Needed: 90,000 plain bearings a year for the free-running wheels of a small pool cleaner, three to each machine.

The wheel turns on a fixed 8 mm stainless axle, under water, at up to 40 rpm. Out of the water a wheel may carry 18 N. Nobody will ever grease it, and the water is chlorinated.

Positions are measured inboard from the floor of the recess in the wheel's hub:
- the wheel's bore runs from 0 to 20 mm and widens from 12.00 to 12.42 mm, with a small lead-in at the wide end;
- a 16 mm washer faces the bearing 0.6 mm outboard of the recess floor;
- another 16 mm washer faces it at 21.8 mm inboard.

The bearing stays in the wheel, and it, not the wheel, should rub on both washers.

Load and speed are low. The bore widens from its middle toward both ends, so the axle bears on one half of it at most: 18 N over 8 × 10.9 mm is 0.2 MPa. Plain acetal on stainless steel handles that with water alone, and a moulded sleeve suits the quantity.

The outside matches the wheel's taper with 0.1 mm of interference on diameter, so it slides in easily and tightens only at the end. A flange 16 mm across and 1.5 mm thick stops it against the hub and gives the inner washer a face to run on. The other end stands 0.3 mm proud of the recess floor, so the outer washer meets acetal and not the wheel. Between the two washers the sleeve has 0.6 mm of end play.

Two core pins meet halfway along the bore. It is therefore 8.26 mm in the middle and about 8.5 mm at the ends, which leaves 0.26 mm of play at the tightest place before pressing in, and at least 0.16 mm after. The parting line lies at the back of the flange.

The model, in CadQuery:

```python
"""Wheel bush. z points outboard, and the floor of the hub's recess is at z = -8."""

import math
import cadquery as cq

RIB_DRAFT = 0.6
GAP = 0.3
WHEEL_W = 28
HUB_FLOOR = 8
AXLE_D = 8
BUSH_D = 12
BUSH_FLANGE = 1.5


def tan(angle):
    return math.tan(math.radians(angle))


def bush_r(z):
    return BUSH_D / 2 - (z + HUB_FLOOR) * tan(RIB_DRAFT)


def bush(back, behind):
    """A bush that is pressed into a wheel; behind is its outline from the back end to the wheel's hub."""
    tight, bore, front = 0.05, AXLE_D / 2 + 0.13, -HUB_FLOOR + GAP
    return (
        cq.Workplane("XZ")
        .polyline([
            (bore + 0.5, back),
            *behind,
            (bush_r(-WHEEL_W) + tight, -WHEEL_W),
            (bush_r(front - 0.4) + tight, front - 0.4),
            (BUSH_D / 2 - 0.4, front),
            (bore + (front - back) / 200, front),
            (bore, (back + front) / 2),
            (bore + (front - back) / 200, back + 0.4),
        ])
        .close()
        .revolve(360, (0, 0, 0), (0, 1, 0))
    )


back = -WHEEL_W - BUSH_FLANGE

result = bush(back, [(AXLE_D, back), (AXLE_D - 0.05, -WHEEL_W)])
```
